Each of two belt drives in a small robot has a flat motor that hangs under a fixed carrier. An adapter is needed between motor and carrier that also lets the belt be tensioned. Two go into each robot: 300 a year.

Measure from the motor's axis, with x pointing along the belt, away from the driven pulley.

- Motor: 40 mm across, with a 10 mm pilot 1.5 mm high and four M3 threads, 5 mm deep, on a 25 mm circle, at 0°, 90°, 180° and 270°.
- Carrier: a flat face with M3 threads at x = ±12, y = -22 when the motor is in its middle position.
- The motor must shift by 1 mm each way along x, flat against the carrier, and then be clamped.
- The clamping screws are reached from below, past the fitted motor; their heads are 5.5 mm across.
- The belt pulls with up to 36 N.

The adapter is flat, so it is cut by laser from 5052 sheet, with no bend and no tooling. Only the motor's screw holes are drilled and countersunk afterwards, in a jig.

The motor's screws go in from the carrier's side, and their heads must lie flush or the plate couldn't slide. An M3 countersink is 1.7 mm deep; 2.5 mm sheet leaves 0.8 mm of straight hole below it. A disc of 17.5 mm radius keeps 1.6 mm of metal outside the heads.

Two ears carry the clamping screws in slots 3.4 mm wide, with 2 mm between their end centres, which gives the 1 mm each way. The screws stand 25 mm from the axis, so their heads pass the motor's side with at least 1.8 mm to spare and a hex key reaches them straight from below. The 10.2 mm hole centres the motor on its pilot.

The part in build123d (millimetres):

```python
"""Motor plate. Carries a motor, and slides under the carrier to tension the belt; its two screws are reached from below, also with the drive in the housing."""

from math import acos, atan2, cos, degrees, hypot, radians, sin
from build123d import *

CLEARANCE = {2: 2.4, 2.5: 2.9, 3: 3.4}
SINK = 2.24  # ISO 10642 head, in thread diameters
MOTOR_SLIDE = 1
MOTOR_PLATE_R, MOTOR_PLATE_T, MOTOR_EARS, MOTOR_EAR_R = 17.5, 2.5, [(-12, -22), (12, -22)], 4.5
MOTOR_PILOT = 10
MOTOR_CIRCLE = 25
Z = (0, 0, 1)
HANGING = (Align.CENTER, Align.CENTER, Align.MAX)
CUT = Mode.SUBTRACT


def polar(r, angle, about=(0, 0)):
    return (about[0] + r * cos(radians(angle)), about[1] + r * sin(radians(angle)))


def circle_of(r, count, start=0, about=(0, 0)):
    return [polar(r, start + k * 360 / count, about) for k in range(count)]


def facing(point, way):
    """The place on a face that looks along way."""
    return Plane(point, z_dir=way).location


def on_z(points, z, way=Z):
    return [facing((x, y, z), way) for x, y in points]


def boss(d, length, places, mode=Mode.ADD):
    """Cylinders that run from each place into its face."""
    with Locations(*places):
        Cylinder(d / 2, length, align=HANGING, mode=mode)


def drill(d, depth, places):
    boss(d, depth, places, CUT)


def chamfer_mouth(d, size, places):
    with Locations(*places):
        Cone(d / 2, d / 2 + size, size, align=HANGING, mode=CUT)


def countersink(m, depth, places):
    drill(CLEARANCE[m], depth, places)
    chamfer_mouth(CLEARANCE[m], (SINK * m - CLEARANCE[m]) / 2, places)


def wrapped(wheels, grow=0, z=0):
    """What a band encloses that runs anticlockwise round circles (x, y, r); a negative r is a roller on its back."""
    wheels = [(x, y, r + grow) for x, y, r in wheels]
    pairs = list(zip(wheels, wheels[1:] + wheels[:1]))
    normals = [degrees(atan2(b[1] - a[1], b[0] - a[0]) - acos((a[2] - b[2]) / hypot(b[0] - a[0], b[1] - a[1]))) for a, b in pairs]
    with BuildSketch(Plane.XY.offset(z)) as sketch:
        with BuildLine():
            for k, (a, b) in enumerate(pairs):
                sweep = (normals[k] - normals[k - 1]) % 360 - 360 * (a[2] < 0)
                ThreePointArc(*(polar(a[2], normals[k] - f * sweep, a) for f in (1, 0.5, 0)))
                Line(polar(a[2], normals[k], a), polar(b[2], normals[k], b))
        make_face()
    return sketch.sketch


STATOR_SCREWS = circle_of(MOTOR_CIRCLE / 2, 4)


def motor_plate_blank():
    with BuildSketch() as sketch:
        add(wrapped([(0, 0, MOTOR_PLATE_R), *[(*p, MOTOR_EAR_R) for p in MOTOR_EARS]]))
        Circle(MOTOR_PILOT / 2 + 0.1, mode=CUT)
        with Locations(*MOTOR_EARS):
            SlotCenterToCenter(2 * MOTOR_SLIDE, CLEARANCE[3], mode=CUT)
    return sketch.sketch


with BuildPart() as plate:
    extrude(motor_plate_blank(), MOTOR_PLATE_T, dir=Z)
    countersink(3, MOTOR_PLATE_T, on_z(STATOR_SCREWS, MOTOR_PLATE_T))

result = plate.part
```
